A bathroom fan's outlet, a 101.6 mm bore in an outside wall, needs a cover that sheds rain and sends the air down. It mounts on a 0.6 mm steel plate, 157 mm wide and 143 mm high; the middle 126 mm of the top edge is doubled forward to 1.2 mm and reaches 144.6 mm. From the middle of the plate's lower edge, 4 mm holes for locking lie 73.5 mm either side, 71.5 mm up, and 5 mm wall-screw holes 52 mm either side, 139 mm up. Two more screws, 21 mm up, are driven from the front, under the cover. A flap 116 mm wide hangs from an axis 126 mm up and 3.7 mm forward, reaches 112.5 mm down, and must be stopped between 40 and 55 degrees. The cover may stand out 130 mm and takes 25 N of wind on top; 50,000 are made yearly.

Rain and wind come from above and from the sides, so the cover has a sloping roof and two side walls, with an open mouth below that also lets a long bit reach the lower screws. Corner facets join roof and sides, and the whole folds from one blank of 0.6 mm galvanised steel with no seam between them. At 50,000 a year a progressive die pays.

The roof leaves the plate 134 mm up at 48.5 degrees from the wall and stops the flap at 49.5 degrees. The mouth covers about 13,800 mm² in plan, 1.7 times the bore.

Flat ribs 2 mm high run along the mouth's free edges and stiffen them against wind. Their walls slope at 45 degrees, so the sheet can be pressed without tearing.

Flanges on both sides and the top end in 10 mm hems that close round the plate. A 0.5 mm high button in each side hem enters the plate's hole and stops the cover sliding up. Narrow slits separate the flanges from the corners, so each can fold freely.

The part in FreeCAD (millimetres):

```python
"""Hood. The origin is the middle of the wall plate's lower edge, at the plate's back; x points away from the wall, z up."""

from math import cos, radians, sin, tan

import FreeCAD as App
import Part
from FreeCAD import Vector

T = 0.6
RELIEF = 1  # slot or land beside a bend
PLATE_W, PLATE_H = 157, 143
PORT_Z = PLATE_H / 2
TOP_W, TOP_Z = 126, 144  # the top edge is folded forward, and the hood is hemmed over it
SCREW_D, SCREW_Y, SCREW_Z = 5, 52, 139  # four No. 8 wall screws: two in the top hem, two lower down, under the hood
BUTTON_D, BUTTON_H, BUTTON_Y = 4, 0.5, 73.5  # each side hem is button-punched from behind into a hole of the plate
EYE_R = 2.5
HINGE_X = 2 * T + EYE_R
HOOD_W, APEX_Z = 136, 134
ROOF_ANGLE, SIDE_TAPER, MOUTH_RISE = 48.5, 7.5, 15
ROOF_TOP_W, ROOF_TIP_W, SIDE_REACH = 132, 82, 98
CREASE_R, FLANGE_R, HEM_W = 3, 1.5, 10
SIDE_TOP, FLANGE_START = 125.5, 2  # the side flanges end below the creases; flanges leave their walls this far from the plate
SLIT = T  # between a flange and the corner, which runs on to the plate
RIB_H, RIB_W, RIB_CORNER, RIB_EDGE = 2, 11, 1, 12.5
SIDE_RIB_L, SIDE_RIB_AT = 73, 50.5
ROOF_RIB_L = 66
PANEL_W, PANEL_H, PANEL_AT = 31, 1, 78  # diamond in the middle of the roof
REACH = APEX_Z / (tan(radians(MOUTH_RISE)) + 1 / tan(radians(ROOF_ANGLE)))
ROOF_L = REACH / sin(radians(ROOF_ANGLE))


def plane(origin, x_dir, normal):
    """Placement with its x along x_dir and its z along normal."""
    x_dir, normal = Vector(x_dir).normalize(), Vector(normal).normalize()
    return App.Placement(origin, App.Rotation(x_dir, normal.cross(x_dir), normal, "ZXY"))


ROOF = plane(Vector(T, 0, APEX_Z), Vector(0, 1, 0), Vector(cos(radians(ROOF_ANGLE)), 0, sin(radians(ROOF_ANGLE))))
SIDES = [plane(Vector(T, s * HOOD_W / 2, 0),
               Vector(1, -s * tan(radians(SIDE_TAPER)), tan(radians(MOUTH_RISE))),
               Vector(sin(radians(SIDE_TAPER)), s * cos(radians(SIDE_TAPER)), 0)) for s in (1, -1)]
# wall, place on it, turn, length, width, height
EMBOSSES = [(SIDES[0], (SIDE_RIB_AT, -RIB_EDGE), 0, SIDE_RIB_L, RIB_W, RIB_H),
            (SIDES[1], (SIDE_RIB_AT, RIB_EDGE), 0, SIDE_RIB_L, RIB_W, RIB_H),
            (ROOF, (0, RIB_EDGE - ROOF_L), 0, ROOF_RIB_L, RIB_W, RIB_H),
            (ROOF, (0, -PANEL_AT), 45, PANEL_W, PANEL_W, PANEL_H)]
SIDE_HEM = [(T / 2, 180), HEM_W]
TOP_HEM = [(T, 180), HEM_W]


def section(start, heading, steps, t=T):
    """Cross-section of bent sheet, given by its middle line."""
    x, y, way = *start, radians(heading)
    stations = [(x, y, way)]  # the ends and the middle of each leg
    for step in steps:
        if isinstance(step, tuple):
            turn = radians(step[1]) / 2
            chord = 2 * (step[0] + t / 2) * sin(abs(turn) / 2)
        else:
            turn, chord = 0, step / 2
        for _ in range(2):
            x += chord * cos(way + turn / 2)
            y += chord * sin(way + turn / 2)
            way += turn
            stations.append((x, y, way))

    def beside(station, side):
        px, py, a = station
        return Vector(px - side * t / 2 * sin(a), py + side * t / 2 * cos(a), 0)

    edges = []
    here = beside(stations[0], -1)
    for side, path in ((1, stations), (-1, stations[::-1])):
        there = beside(path[0], side)
        edges.append(Part.LineSegment(here, there).toShape())
        here = there
        for middle, end in zip(path[1::2], path[2::2]):
            there = beside(end, side)
            if middle[2] == end[2]:
                edges.append(Part.LineSegment(here, there).toShape())
            else:
                edges.append(Part.Arc(here, beside(middle, side), there).toShape())
            here = there
    return Part.Face(Part.Wire(edges))


def setback(radius, angle, t=T):
    """From the start of a bend to the corner where its two middle lines would meet."""
    return (radius + t / 2) * tan(radians(angle / 2))


def flange_section(angle, width, hem, lift=0):
    """Flange of a wall that meets the plate at angle, lying lift above it. The origin is where the wall's inside meets the plate; x leaves the plate."""
    a, back, shift = radians(angle), setback(FLANGE_R, angle), setback(0, angle)
    lead, fall = (FLANGE_START - lift) / sin(a) - shift, lift / tan(a)
    start = (lift + T / 2 + lead * sin(a), shift - fall - lead * cos(a))
    return section(start, 90 + angle, [lead - back, (FLANGE_R, -angle), width + fall - shift - back, *hem])


def crease_sheet(inside):
    """Sheet of a crease, given by its inside face; its ends are square to the face all along."""
    outside = inside.makeOffsetShape(T, 1e-5, join=2).Faces[0]
    faces = [inside, outside]
    for edge in inside.Edges:
        middle = edge.CenterOfMass
        twin = min(outside.Edges, key=lambda e: e.CenterOfMass.distanceToPoint(middle))
        if isinstance(edge.Curve, Part.Line):
            faces.append(edge.extrude(twin.CenterOfMass - middle))
        else:
            faces.append(Part.makeRuledSurface(edge, twin))
    skin = Part.makeCompound(faces)
    skin.sewShape()
    return Part.makeSolid(skin)


def hood_shell():
    """Roof, corner facets, sides and flanges, folded from one blank."""
    side = SIDES[0]
    tip = ROOF.multVec(Vector(ROOF_TIP_W / 2, -ROOF_L, 0))
    top = ROOF.multVec(Vector(ROOF_TOP_W / 2, 0, 0))
    side_x = side.Rotation.multVec(Vector(1, 0, 0))
    knee = side.Base + side_x * (SIDE_REACH / side_x.x)
    facet_normal = (knee - tip).cross(top - tip)
    facet = plane(tip, knee - tip, facet_normal)

    # half of the air inside
    room = Part.Face(Part.makePolygon([
        Vector(T, 0, 0), Vector(tip.x, 0, tip.z), Vector(T, 0, APEX_Z), Vector(T, 0, 0)
    ])).extrude(Vector(0, HOOD_W / 2, 0))
    for place in (side, facet):
        beyond = Part.makeBox(4 * PLATE_W, 4 * PLATE_W, PLATE_W, Vector(-2 * PLATE_W, -2 * PLATE_W, 0))
        beyond.Placement = place
        room = room.cut(beyond)
    facet_face = max(room.Faces, key=lambda f: f.normalAt(0, 0).dot(facet_normal))
    creases = sorted(facet_face.Edges, key=lambda e: -e.Length)[:2]
    room = room.makeFillet(CREASE_R, creases)
    # room for the flanges' bends; the corner between them stays
    for width, height in ((TOP_W + 2 * SLIT, 2 * PLATE_H), (PLATE_W, 2 * (SIDE_TOP + SLIT))):
        room = room.cut(Part.makeBox(T + FLANGE_START, width, height, Vector(0, -width / 2, -height / 2)))

    # side flange, hemmed round the plate's edge
    side_flange = flange_section(90 - SIDE_TAPER, (PLATE_W - HOOD_W) / 2, SIDE_HEM)
    side_flange = side_flange.translated(Vector(T, HOOD_W / 2, 0)).extrude(Vector(0, 0, PLATE_H))
    # its mitre
    mitre = [(0, SIDE_TOP), (HOOD_W / 2 + 2 * FLANGE_R, SIDE_TOP), (PLATE_W / 2 - RELIEF, PLATE_H), (0, PLATE_H)]
    mitre = Part.makePolygon([Vector(-2 * HEM_W, y, z) for y, z in mitre + mitre[:1]])
    side_flange = side_flange.cut(Part.Face(mitre).extrude(Vector(4 * HEM_W, 0, 0)))
    # top flange, hemmed over the plate's fold
    top_flange = flange_section(ROOF_ANGLE, TOP_Z - APEX_Z, TOP_HEM, lift=T)
    top_flange = top_flange.rotated(Vector(0, 0, 0), Vector(1, 0, 0), 90)
    top_flange = top_flange.translated(Vector(T, -TOP_W / 2, APEX_Z)).extrude(Vector(0, TOP_W, 0))
    # roof, facet, side and their bends
    walls = []
    for face in room.Faces:
        if isinstance(face.Surface, Part.Plane):
            normal = face.normalAt(0, 0)
            if normal.x > 0.1 and normal.z > -0.5:
                walls.append(face.extrude(normal * T))
        else:
            walls.append(crease_sheet(face))
    half = side_flange.multiFuse(walls)
    return half.multiFuse([half.mirror(Vector(0, 0, 0), Vector(0, 1, 0)), top_flange]).removeSplitter()


hood = hood_shell()

for wall, (x, y), turn, length, width, height in EMBOSSES:
    foot_l, foot_w = length + 2 * height, width + 2 * height
    stamp = Part.makeBox(foot_l, foot_w, T + height, Vector(-foot_l / 2, -foot_w / 2, 0))
    stamp = stamp.makeFillet(RIB_CORNER + height, [e for e in stamp.Edges if e.BoundBox.ZLength > T])
    stamp = stamp.makeChamfer(height, [e for e in stamp.Edges if e.BoundBox.ZMin > T])
    seat = wall * App.Placement(Vector(x, y, 0), App.Rotation(Vector(0, 0, 1), turn))
    raised, hollow = stamp.copy(), stamp.copy()
    raised.Placement = seat
    hollow.Placement = seat * App.Placement(Vector(0, 0, -T), App.Rotation())
    hood = hood.fuse(raised).cut(hollow)

for y in (-BUTTON_Y, BUTTON_Y):
    raised, hollow = [
        Part.makeCone(BUTTON_D / 2, BUTTON_D / 2 - BUTTON_H, BUTTON_H, Vector(lift, y, PORT_Z), Vector(1, 0, 0))
        for lift in (0, -T)
    ]
    hood = hood.fuse(raised).cut(hollow)

for y in (-SCREW_Y, SCREW_Y):
    hood = hood.cut(Part.makeCylinder(SCREW_D / 2, 2 * HINGE_X, Vector(-HINGE_X, y, SCREW_Z), Vector(1, 0, 0)))

result = hood.removeSplitter()
Part.show(result)
```
